Two roller gears in a heavy mover must turn the same way, and this gear passes the drive from one to the other.

Both roller gears have 30 teeth of module 3 at 20 degrees. Their axes are 180 mm apart, and yours is midway on the same line. Measured from the frame wall, their teeth reach from 2 to 34 mm.

It runs on a bearing of 30 × 55 × 34 mm, centred on the teeth. The bearing's outer ring is 33 mm wide and carries two snap rings, 59 mm across and 1.5 mm thick, 28.2 mm over their outer faces. The gear must not walk off the bearing.

At peak, shared evenly by the two rollers, each mesh carries 12.2 kN. Both forces act the same way on the bearing, and they reverse with travel. The case is closed and packed with grease; its floor is 49.5 mm below the axis and its cover 36 mm from the wall. Yearly need: 400.

The 90 mm centre distance fixes the teeth: with module 3 and a 30-tooth mate, the idler also has 30. Its tip radius of 48 mm clears the case floor by 1.5 mm.

Every tooth is pushed on one flank by the driver and on the other by the driven gear, so it bends both ways each turn. Peak load is 12.2 kN / (32 × 3 mm²) = 127 MPa before the tooth-form factor. I use 16MnCr5, hobbed and case hardened, with a full 32 mm face.

The load stands still while the outer ring turns, so a loose ring would creep. The seat is ground to 54.98 mm for a tight fit.

A land 25 mm wide lies between the snap rings, whose inner faces are 25.2 mm apart. They hold the gear in both directions. Recesses of 64 mm, each 3.5 mm deep, make room for them and leave 9.25 mm of rim under the teeth.

CAD program (build123d, mm):

```python
"""Idler gear; z = 0 is its inner face, 2 mm from the frame wall."""

import math
from build123d import *

SEAT_GRIP = 0.02  # outer rings that turn under the load sit tight, in seats ground to within 0.01; the bearings have C3 clearance
MODULE, PRESSURE_ANGLE, BACKLASH = 3, 20, 0.15
IDLER_TEETH = 30
GEAR_W = 32
IDLER_BEARING = (30, 55, 34)
IDLER_LAND, IDLER_RECESS, RECESS_R = 25, 64, 1  # the gear's land lies between the snap rings


def polar(r, degrees):
    return r * math.cos(math.radians(degrees)), r * math.sin(math.radians(degrees))


def tip_radius(count, module=MODULE, shift=0):
    return module * (count / 2 + 1 + shift)


def root_radius(count, module=MODULE, shift=0):
    return module * (count / 2 - 1.25 + shift)


def teeth(count, module=MODULE, shift=0, backlash=BACKLASH, clearance=0):
    """The outline of a spur gear or a spline with a tooth on +x."""
    pitch, angle = module * count / 2, math.radians(PRESSURE_ANGLE)
    base, tip, root = pitch * math.cos(angle), tip_radius(count, module, shift) + clearance, root_radius(count, module, shift)
    thickness = module * (math.pi / 2 + 2 * shift * math.tan(angle)) - backlash
    involute = lambda r: math.sqrt(max(r * r / base**2 - 1, 0)) - math.acos(min(base / r, 1))
    half = lambda r: math.degrees(thickness / (2 * pitch) + involute(pitch) - involute(r))
    start = max(base, root + 0.4 * module)
    radii = [start + (tip - start) * k / 4 for k in range(5)]
    foot = min(half(start) + math.degrees(0.25 * module / root), 170 / count)
    with BuildSketch() as outline:
        with BuildLine():
            for k in range(count):
                at = 360 * k / count
                for s in (-1, 1):
                    Spline(*[polar(r, at + s * half(r)) for r in radii])
                    TangentArc(polar(root, at + s * foot), polar(start, at + s * half(start)), tangent=polar(1, at + s * (foot - 55)))
                ThreePointArc(polar(tip, at - half(tip)), polar(tip, at), polar(tip, at + half(tip)))
                ThreePointArc(polar(root, at + foot), polar(root, at + 180 / count), polar(root, at + 360 / count - foot))
        make_face()
    return outline.sketch


def idler_bore():
    """From a face, through the snap ring's recess, to the start of the bearing's seat."""
    seat, recess, floor = (IDLER_BEARING[1] - SEAT_GRIP) / 2, IDLER_RECESS / 2, (GEAR_W - IDLER_LAND) / 2
    return [(recess, 0), (recess, floor), (seat + 0.5, floor), (seat, floor + 0.5)]


half = idler_bore()
with BuildPart() as gear:
    extrude(teeth(IDLER_TEETH), amount=GEAR_W)
    with BuildSketch(Plane.XZ) as bore:
        Polygon((0, 0), *half, *[(r, GEAR_W - z) for r, z in reversed(half)], (0, GEAR_W), align=None)
        fillet(bore.vertices().group_by(Axis.X)[-1].sort_by(Axis.Y)[1:3], RECESS_R)
    revolve(axis=Axis.Z, mode=Mode.SUBTRACT)

result = gear.part
```
